We build 12,000 spring-applied motor brakes a year, each with one moving ring; six springs on a 101.5 mm circle press it with 504 N against a friction lining 73 to 91 mm across, and a magnet draws it back 0.2 mm with at least 534 N through poles of 59 to 73 mm and 91 to 112 mm. About the shaft's axis, three fixed pins of 7.5 mm on a 100 mm circle at 60, 180 and 300 degrees guide it and take its 5.8 N m, two 1.4 mm leads pass at radius 51 mm and 82 degrees, a 54 mm hub turns inside it and a housing 116 mm across surrounds it. It may be up to 5 mm thick, and any slack on the pins shows as lash at the shaft.

The ring closes a magnetic circuit and is a flat shape, so I blank it from S235 plate and grind both faces flat.

It is 4.5 mm thick. Where the flux crosses from one pole to the other, at 73 mm, that gives 1,030 mm², and the pull asked for needs about 1.1 T there, which mild steel carries easily. From 58 to 111 mm across, it covers almost all of both poles and clears both hub and housing.

Three slots, open to the rim, slide on the pins. They are 7.6 mm wide, and the 0.1 mm of play lets the ring turn by only 0.11 degrees. Blanked edges are too rough for that, so the slots are milled. Each pin takes 5.8/0.05/3 = 39 N, along a line 4.5 mm long.

A 6 mm notch at 82 degrees lets the leads through.

The part in CadQuery (millimetres):

```python
"""Brake armature."""

import cadquery as cq

BRAKE_OD = 112
ARMATURE_T = 4.5
BRAKE_PLATE_ID = 58
BRAKE_PLATE_OD = 111
SPACER_CIRCLE, SPACER_ANGLES, SPACER_D, SPACER_PLAY = 100, (60, 180, 300), 7.5, 0.1
BRAKE_LEAD_ANGLE, BRAKE_LEAD_W, BRAKE_LEAD_NOTCH_R = 82, 6, 48


def radial_slot(start, width, angle):
    """A slot with a round end at radius start, open to the rim of the brake."""
    return (
        cq.Workplane("XY")
        .transformed(rotate=(0, 0, angle))
        .center(start + BRAKE_OD / 4, 0)
        .slot2D(BRAKE_OD / 2, width)
        .extrude(ARMATURE_T)
    )


armature = (
    cq.Workplane("XY")
    .circle(BRAKE_PLATE_OD / 2)
    .circle(BRAKE_PLATE_ID / 2)
    .extrude(ARMATURE_T)
)
for angle in SPACER_ANGLES:
    armature = armature.cut(
        radial_slot((SPACER_CIRCLE - SPACER_D - SPACER_PLAY) / 2, SPACER_D + SPACER_PLAY, angle)
    )
armature = armature.cut(radial_slot(BRAKE_LEAD_NOTCH_R, BRAKE_LEAD_W, BRAKE_LEAD_ANGLE))

result = armature
```
